At the top of a lift, a 25 mm wide toothed belt, HTD 5M with its teeth inward, turns back down over a pulley that drives nothing. Design that pulley.

Distances run along the axle from the belt's middle; "front" is away from the column.
- It turns on two 6201 bearings (12 × 32 × 10), side by side from 9 behind to 11 in front. The axle stands still; at the front it has a shoulder of 17 diameter.
- The belt's inner face, between the teeth, must run 23.3 from the axis, as on the 30-tooth pulley at the lift's foot.
- The channel round it is 64 wide and reaches from 17 behind to 16 in front.
- Each run of the belt pulls up to 1,200 N at peak. The belt moves at 500 mm/s.

One per machine, 120 a year. Paint is kept out by bellows.

Two runs at 1,200 N load the bearings with 2,400 N, at only about 200 rpm. The pulley carries no torque, but its track has 30 HTD 5M grooves. It is 46.6 in diameter and 26 wide for the 25 mm belt. Rims of 53 diameter keep the belt on and leave 5.5 mm to each side of the channel.

A plain track would be wrong for this belt. The 2.1 mm high teeth would ride on it with their tips, and the belt's inner face would run at 25.4 instead of 23.3. With grooves 2.1 deep it runs at 23.3. An HTD 5M hob cuts them from end to end and gives them their exact flanks; the model draws them 3 wide with a round floor.

Rims in one piece with the track would stand in the cutter's way, so they are separate 1 mm rings of 6061 with a 40 mm bore, staked on after the grooves are cut. Each sits on a shoulder at the body's end, 1.2 below the grooves' floor, and the shoulder's edge is staked into a chamfer in the ring's bore. The model shows the pulley with its rims on, as one solid.

It is turned from 6061. Track, bearing seat and circlip groove come from one chucking, so the track runs true to the bearings. For the hob the body sits on a mandrel in the bearing seat, so the grooves run true as well. The outer rings turn under a load that stands still, so they need a tight seat: 31.99 for a 32 mm bearing.

The bearings lie between a lip at the front and a circlip behind. The lip's 27 mm bore clears the axle's 17 mm shoulder. Over the bearings 7.3 mm of wall remains, and 5.2 under the grooves. The whole is 28 wide, with 3 mm free behind and 2 in front.

The model, in CadQuery:

```python
"""Idler pulley. z runs along the axle toward the front, from the pulley's rear end, which lies 14 behind the belt's middle."""

import math
import cadquery as cq

BELT_PITCH = 5
BELT_CORD = 0.57
LIFT_TEETH = 30
LIFT_R = round(LIFT_TEETH * BELT_PITCH / math.tau - BELT_CORD, 1)

# the turned section (r, z), with 0.5 lead-in chamfers in the bore
IDLER_SECTION = [
    (16.495, 0), (LIFT_R, 0), (LIFT_R, 28), (14, 28), (13.5, 27.5),
    (13.5, 25.5), (14, 25), (15.995, 25), (15.995, 0.5),
]
IDLER_GROOVE = (33.7, 3.7, 1.3)  # for the circlip: diameter, start, width
TOOTH_GROOVE = (3, 2.1)  # for the belt's teeth: width, depth; the HTD 5M hob gives the exact flanks
IDLER_RIM = (40, 53, 1)  # a separate ring, staked on at each end: bore, outside, thickness


def tooth_grooves():
    width, depth = TOOTH_GROOVE
    return (
        cq.Workplane("XY")
        .polarArray(LIFT_R, 0, 360, LIFT_TEETH)
        .slot2D(2 * depth, width)
        .extrude(28)
    )


def make_idler_pulley():
    """The grooves are cut from end to end. Then the rims go on, each on a shoulder turned to its bore; they are drawn staked, in one with the body."""
    d, z, width = IDLER_GROOVE
    rim_bore, rim_outside, rim_t = IDLER_RIM
    part = (
        cq.Workplane("XZ")
        .polyline(IDLER_SECTION)
        .close()
        .revolve(360, (0, 0, 0), (0, 1, 0))
    )
    part = part.cut(cq.Workplane("XY").workplane(offset=z).circle(d / 2).extrude(width))
    part = part.cut(tooth_grooves())
    for end in (0, 28 - rim_t):
        rim = (
            cq.Workplane("XY")
            .workplane(offset=end)
            .circle(rim_outside / 2)
            .circle(rim_bore / 2)
            .extrude(rim_t)
        )
        part = part.union(rim)
    return part


result = make_idler_pulley()
```
